We need the body of a relief valve that limits a blower's vacuum to 45 kPa by letting room air into its filter.

It screws into a G1 1/4 socket, 18 mm deep, whose top face is the datum; below the thread the room widens to 44 mm. A disc with a flat rubber ring, 16 to 34 mm in diameter, shuts upward against the body at 18 mm below the datum. Its 6 mm stem runs in a dry bush, 6 x 8 x 14. A spring, 11.5 mm outside, stands at 6 mm above the datum and pulls the disc shut with 30 N through a 38 mm button. The button's underside is at 39 mm and must land after 5 mm. Air must still enter when something lies on the button. Flow up to 120 m³/h; 60 a year.

Spring and limit fix the port: 30 N / 45 kPa = 667 mm². A 28 mm bore with a raised land 1 mm wide seals on a mean diameter of 29, or 660 mm².

The body is turned from aluminium hexagon bar, 50 across flats, so it needs no milling for the spanner. The land is at the lower end, level with the end of the socket's thread, where the disc has room to drop.

A web 14 mm thick, the bush's length, crosses the bore with its top at 6 mm. It guides the stem in a reamed 8 mm hole and seats the spring. Six 8 mm holes round it carry the air.

A 38 mm nose ends at 34 mm, where the button lands after its 5 mm. Landed or covered, the button would choke the top, so six 10 mm holes through the flats let air in from the side. Their 470 mm² exceeds the web's 300.

The model, in FreeCAD:

```python
"""Vent body."""

import math
import FreeCAD as App
import Part
from FreeCAD import Vector

Z = Vector(0, 0, 1)


def circle_of(radius, count, first=0):
    """Places spaced evenly on a circle."""
    return [(radius * math.cos(a), radius * math.sin(a)) for a in (math.radians(first + 360 * k / count) for k in range(count))]


def hole(at, along, d, depth):
    """A plain hole."""
    return Part.makeCylinder(d / 2, depth, Vector(*at), along)


VENT_THREAD, VENT_STUB, VENT_HEX, VENT_HEX_L, VENT_NOSE_D, VENT_L = (41.9, 2.309), 18, 50, 26, 38, 34  # G1 1/4
VALVE_PORT = 28
VENT_WAYS = circle_of(9.8, 6)
VENT_WEB = (-8, 6)
VENT_BUSH = (6, 8, VENT_WEB[1] - VENT_WEB[0])
VENT_HOLES = [hole((x, y, VENT_WEB[1]), -Z, 8, VENT_BUSH[2]) for x, y in VENT_WAYS] + [hole((0, 0, VENT_WEB[1]), -Z, VENT_BUSH[1], VENT_BUSH[2])]
VENT_HOLES += [hole((x, y, 16), Vector(-x, -y, 0), 10, 13) for x, y in circle_of(VENT_HEX / 2, 6, 30)]  # air comes in here, whatever covers the button


def outline(points):
    """A face through corner points."""
    return Part.Face(Part.makePolygon(points + points[:1]))


def spin(points):
    """Revolves an outline of (radius, place along the axis)."""
    return outline([Vector(r, 0, z) for r, z in points]).revolve(Vector(0, 0, 0), Z, 360)


def peg(d, start, end):
    """A cylinder from point to point."""
    run = Vector(*end) - Vector(*start)
    return Part.makeCylinder(d / 2, run.Length, Vector(*start), run)


def hexagon(flats, z):
    corners = circle_of(flats / 2 / math.cos(math.radians(30)), 6)
    return outline([Vector(x, y, z) for x, y in corners])


def stub(thread, length, sign=-1):
    """Outline points of a threaded stub, from its end to the shoulder at 0, with lead and relief."""
    r, pitch = thread[0] / 2, thread[1]
    root, relief = r - round(0.75 * pitch, 1), round(2 * pitch) - 1 * (pitch > 2)
    return [(q, sign * z) for q, z in [(root, length), (r, length - r + root), (r, relief), (root, relief), (root, 0)]]


r, nose = VALVE_PORT / 2, VENT_NOSE_D / 2
# the seal closes on a raised land, 1 wide
part = spin([(0, -VENT_STUB), (r + 1, -VENT_STUB), (r + 2, 1 - VENT_STUB), *stub(VENT_THREAD, VENT_STUB - 1), (nose, 0), (nose, VENT_L - 0.5), (nose - 0.5, VENT_L), (0, VENT_L)])
part = part.fuse(hexagon(VENT_HEX, 0).extrude(Z * VENT_HEX_L)).removeSplitter()
part = part.cut(peg(2 * r, (0, 0, -VENT_STUB), (0, 0, VENT_WEB[0])))
part = part.cut(peg(2 * r, (0, 0, VENT_WEB[1]), (0, 0, VENT_L)))
part = part.cut(VENT_HOLES)

result = part.removeSplitter()
Part.show(result)
```
